Meat and vegetables are grilled on this lift-off part, which needs at least 165 mm square inside its rim and has to keep running fat off the heater below. It rests on two 5 mm rods, whose axis is z = 0: they leave its sides at y = ±82 from the middle, and run at y = ±92 inboard of cranks that start near x = ±100. Posts with outer faces at y = ±100 stand beneath. The heater's top is at z = -5, within 85 mm sideways and 63 mm front to back. Pans are drawn out below, so nothing may hang lower than z = -15. It carries 20 N of food and a 50 N press 80 mm off the middle, and is washed after use. 120,000 a year.

Even heat and low weight call for aluminium: 5052 sheet, 1.5 mm, drawn and PTFE coated. At about 0.25 kg it weighs half as much as a 3 mm casting.

- **Size:** 208 mm square, so that the skirt clears the posts by 2.5 mm. About 185 mm square remains inside the rim.
- **Fat:** the floor is arched to a radius of 1,100 mm and falls nearly 4 mm to a gutter at front and back. Fourteen ribs, 1.6 mm high, run the same way, so fat flows between them. There is no drain to drip on the heater.
- **Seat:** the skirt is 22.5 mm deep and stiffens the edge. Four notches, 7 mm wide, drop over the rods and are stopped by the cranks. They are cut after drawing, so that they don't distort.
- **Pips:** four, 0.5 mm high, stand on the rim. Each is hollowed 0.5 mm deep underneath: a solid one would be 2 mm thick, which pressing 1.5 mm sheet doesn't give.

Baking the coat softens the sheet, so strength under the press has to be tested.

The model, in FreeCAD:

```python
"""Grill plate. Here z is the height above the table, so the rods' axis is at z = 123, not 0."""

import math

import FreeCAD as App
import Part
from FreeCAD import Vector

ROD_D = 5
ROD_Y = 82
ROD_Z = 123
PLATE, PLATE_R, PLATE_T, PLATE_Z, SKIRT, RIM = 208, 10, 1.5, 136, 22.5, 7.5
FLOOR_DEPTH, CROWN_R = 3.2, 1100  # the floor's depth at its middle, and the radius of its arch
RIBS, RIB_PITCH, RIB_R, RIB_H, RIB_Y = 14, 12.2, 3.6, 1.6, 84
PIP, PIP_R, PIP_H = (99.7, 88), 4, 0.5
NOTCH_W, NOTCH_Z = 7, ROD_Z + ROD_D / 2 + 0.05  # with room for the coat
SIDES = (-1, 1)
O, X, Z = Vector(0, 0, 0), Vector(1, 0, 0), Vector(0, 0, 1)


def pair(x, y):
    return [(x, -y), (x, y)]


def four(x, y):
    return pair(-x, y) + pair(x, y)


def arched(x, y, half, side_z, top_z, bottom_z, length):
    """A block along x from x, centred on y, with an arc for its top."""
    left, right = Vector(x, y - half, side_z), Vector(x, y + half, side_z)
    arc = Part.Arc(left, Vector(x, y, top_z), right).toShape()
    rest = Part.makePolygon(
        [right, Vector(x, y + half, bottom_z), Vector(x, y - half, bottom_z), left]
    )
    return Part.Face(Part.Wire([arc] + rest.Edges)).extrude(Vector(length, 0, 0))


def top_face(shape):
    return max(shape.Faces, key=lambda face: face.CenterOfMass.z)


def largest_cylinder(shape):
    faces = [face for face in shape.Faces if isinstance(face.Surface, Part.Cylinder)]
    return max(faces, key=lambda face: face.Area)


def inner_edges(face):
    outer = face.OuterWire
    return [edge for wire in face.Wires if not wire.isSame(outer) for edge in wire.Edges]


def drafted(size, r, z, depth, angle):
    """A square with rounded corners at z, drawn down by depth and narrowing on the way."""
    half, inset = size / 2, depth * math.tan(math.radians(angle))
    middle = half - r  # the corners' centres
    points = [
        Vector(-half, -middle, z),
        Vector(half, -middle, z),
        Vector(half - inset, -middle, z - depth),
        Vector(inset - half, -middle, z - depth),
    ]
    bar = Part.Face(Part.makePolygon(points + points[:1])).extrude(Vector(0, 2 * middle, 0))
    corner = Part.makeCone(r - inset, r, depth, Vector(middle, middle, z - depth), Z, 90)
    others = [bar.rotated(O, Z, 90)]
    for turn in (0, 90, 180, 270):
        others.append(corner.rotated(O, Z, turn))
    return bar.multiFuse(others).removeSplitter()


def plate_form(under):
    top, hollow = PLATE_Z - under, PLATE - 2 * RIM + 1.3 * under
    axis_z = PLATE_Z - FLOOR_DEPTH - CROWN_R
    axis = Vector(0, 0, axis_z), X

    # the floor is arched from front to back
    sag = CROWN_R - under - ((CROWN_R - under) ** 2 - PLATE ** 2 / 4) ** 0.5
    crown = arched(
        -PLATE / 2, 0, PLATE / 2, top - FLOOR_DEPTH - sag, top - FLOOR_DEPTH, 0, PLATE
    )
    pocket = drafted(hollow, 9 + 0.65 * under, top, 10, 24).cut(crown)
    pocket = pocket.makeFillet(1.6 + under, largest_cylinder(pocket).Edges)

    # follows the arch, with a round nose at each end
    half = math.degrees(math.asin(RIB_Y / CROWN_R))
    lift = PLATE_Z - FLOOR_DEPTH + RIB_H - RIB_R
    section = Part.Face(Part.Wire([Part.makeCircle(RIB_R - under)]))
    section = section.rotated(O, X, 90).translated(Vector(0, 0, lift))
    rib = section.revolve(*axis, 2 * half).rotated(*axis, -half)
    for s in SIDES:
        nose = Part.makeSphere(RIB_R - under, O, Z, 0, 90, 360)
        nose = nose.rotated(O, X, 90 * s).translated(Vector(0, 0, lift))
        rib = rib.fuse(nose.rotated(*axis, s * half))
    rib = rib.transformGeometry(App.Matrix())  # as a spline surface
    ribs = [
        rib.translated(Vector((i - (RIBS - 1) / 2) * RIB_PITCH, 0, 0)) for i in range(RIBS)
    ]

    size = PLATE - 2 * under
    form = Part.makeBox(
        size, size, SKIRT - under, Vector(-size / 2, -size / 2, PLATE_Z - SKIRT)
    )
    uprights = [edge for edge in form.Edges if edge.BoundBox.ZLength > 1]
    form = form.makeFillet(PLATE_R - under, uprights)
    form = form.makeFillet(3 - under, top_face(form).Edges)
    form = form.cut(pocket)
    form = form.makeFillet(3 - under, inner_edges(top_face(form)))

    pip = Part.makeSphere(PIP_R - under, O, Z, 30, 90, 360).rotated(O, Z, 90)
    for x, y in four(*PIP):
        form = form.fuse(pip.translated(Vector(x, y, PLATE_Z + PIP_H - PIP_R)))

    form = form.multiFuse(ribs)
    return form.makeFillet(1.2 + under, inner_edges(largest_cylinder(form)))


# notches for the rods
notches = [
    arched(-PLATE, y, NOTCH_W / 2, NOTCH_Z - NOTCH_W / 2, NOTCH_Z, NOTCH_Z - SKIRT, 2 * PLATE)
    for y in (-ROD_Y, ROD_Y)
]

result = plate_form(0).cut(plate_form(PLATE_T))
for notch in notches:
    result = result.cut(notch)

Part.show(result)
```
